- Gives the locking screw of an outdoor control box's door a thread in the box's side wall.
- The wall is 1.9 mm mild steel sheet, welded and painted with the box.
- The screw is an M6 × 10 socket screw, head 10 mm across, driven from outside.
- The door's lip swings past the wall; its inner face is 3.1 mm outside the wall's outer face. The head stands in a slot in the lip, 10.6 mm wide.
- The screw is undone at each service for the life of the box.
- 3,000 a year.

M6 in 1.9 mm sheet would hold on less than two turns of thread and soon strip. The boss offers 5.5 mm, more than five turns.

It is turned from bar and tapped in the same chucking. Mild steel is chosen over a free-cutting grade because the piece is welded in.

A spigot 10 mm across and 4.5 mm long goes through the wall from outside and locates the boss. It stands 2.6 mm proud inside, where there is an edge to weld to. Outside, a flange 14 mm across rests on the sheet, so a push on the screw goes into the wall and not into the weld alone.

The flange is only 1 mm thick, which leaves 2.1 mm for the lip to swing past. Its face seats the screw's head, which then stands in the lip's slot and holds the door.

The part in build123d (millimetres):

```python
"""Door boss."""

from build123d import *

DOOR_BOSS_T = 1


def outline(points, plane=Plane.XY):
    """A closed outline through (u, v) or (u, v, corner radius)."""
    with BuildSketch(plane) as sketch:
        with BuildLine():
            Polyline(*[p[:2] for p in points], close=True)
        make_face()
        for u, v, radius in (p for p in points if len(p) == 3):
            fillet(sketch.vertices().sort_by_distance((u, v, 0))[0], radius)
    return sketch.sketch


points = [(3, -4.5), (5, -4.5), (5, 0), (7, 0), (7, DOOR_BOSS_T), (3, DOOR_BOSS_T)]

with BuildPart() as part:
    revolve(outline(points, Plane.XZ), Axis.Z)

result = part.part
```
